The last gear of a microscope's fine-focus train drives the hollow shaft that lifts the stage. It must slow the motion 3 : 1. Positions are in mm along the shaft from its shoulder.
- Shaft: stainless steel, 6.04 diameter from the shoulder to 2.9; the gear must turn with it without slipping.
- Driving pinion: module 0.4, 14 teeth, 20°, profile shift +0.3, 3 wide from 0 to 3.0, on a parallel axis 11.2 away.
- The next gear in the train turns at another speed and starts at 3.0, across the shaft's end.
- A fixed bush ends 0.05 behind the shoulder.
- A clutch limits the torque to 300 N mm.
- Greased, indoors at 5 to 40 °C.
- One per microscope, 2,000 a year.

Three to one from a 14-tooth pinion means 42 teeth. The pinion's teeth are shifted outward by 0.3 of the module, because 14 plain teeth would be undercut. This wheel takes the opposite shift, −0.3, which keeps the centre distance at 0.4 × 56 / 2 = 11.2 mm. Its outside diameter becomes 17.36 mm.

It is 2.5 mm wide. Set against the shoulder, it leaves 0.5 mm to the next gear, which turns at another speed.

The clutch's 300 N mm acts at a pitch radius of 8.4 mm, so the teeth carry 36 N. If a single tooth took that at its tip, its 0.7 mm root would see 6 × 36 × 0.9 / (2.5 × 0.7²) = 160 MPa. Half-hard C360 bar yields near 300.

The 6 mm bore is pressed on the 6.04 mm shaft, since a hub with a screw would not fit in 3 mm. The blank is turned and reamed, then the teeth are hobbed.

The model, in CadQuery:

```python
"""Output wheel."""

import math
import cadquery as cq

SIDES = (-1, 1)


def tan(degrees):
    return math.tan(math.radians(degrees))


def polar(r, degrees):
    return (r * math.cos(math.radians(degrees)), r * math.sin(math.radians(degrees)))


GEAR_M = 0.4
GEAR_BIG = 42
GEAR_SHIFT = 0.3
GEAR_W = 2.5
OUTPUT_HUB = 6
BIG_GEAR = (GEAR_M, GEAR_BIG, 0, GEAR_W, -GEAR_SHIFT)


def tip_d(m, teeth, shift=0):
    return m * (teeth + 2 + 2 * shift)


def hobbed(blank, m, teeth, z0, z1, shift=0):
    """Involute teeth of 20 degrees, with a tenth of the module as backlash."""
    r, involute = m * teeth / 2, lambda a: math.tan(a) - a
    base, root, tip = r * math.cos(math.radians(20)), r - m * (1.25 - shift), r + m * (1.2 + shift)
    gap = m * (math.pi / 2 - 2 * shift * tan(20) + 0.1) / (2 * r) - involute(math.radians(20))
    flank = lambda q, side: polar(q, side * math.degrees(gap + involute(math.acos(min(1, base / q)))))
    start = max(base, root + 0.1 * m)
    low, high = SIDES
    space = (
        cq.Workplane("XY", origin=(0, 0, z0))
        .moveTo(*flank(root, low))
        .lineTo(*flank(start, low))
        .threePointArc(flank(r, low), flank(tip, low))
        .lineTo(tip + m, 0)
        .lineTo(*flank(tip, high))
        .threePointArc(flank(r, high), flank(start, high))
        .lineTo(*flank(root, high))
        .close()
        .extrude(z1 - z0)
        .val()
    )
    spaces = cq.Workplane("XY").polarArray(0, 0, 360, teeth).eachpoint(lambda loc: space.moved(loc))
    return blank.cut(spaces)


def wheel_blank(bore):
    return (
        cq.Workplane("XY")
        .circle(tip_d(GEAR_M, GEAR_BIG, -GEAR_SHIFT) / 2)
        .circle(bore / 2)
        .extrude(GEAR_W)
        .faces("|Z")
        .edges()
        .chamfer(0.15)
    )


bore = OUTPUT_HUB

result = hobbed(wheel_blank(bore), *BIG_GEAR)
```
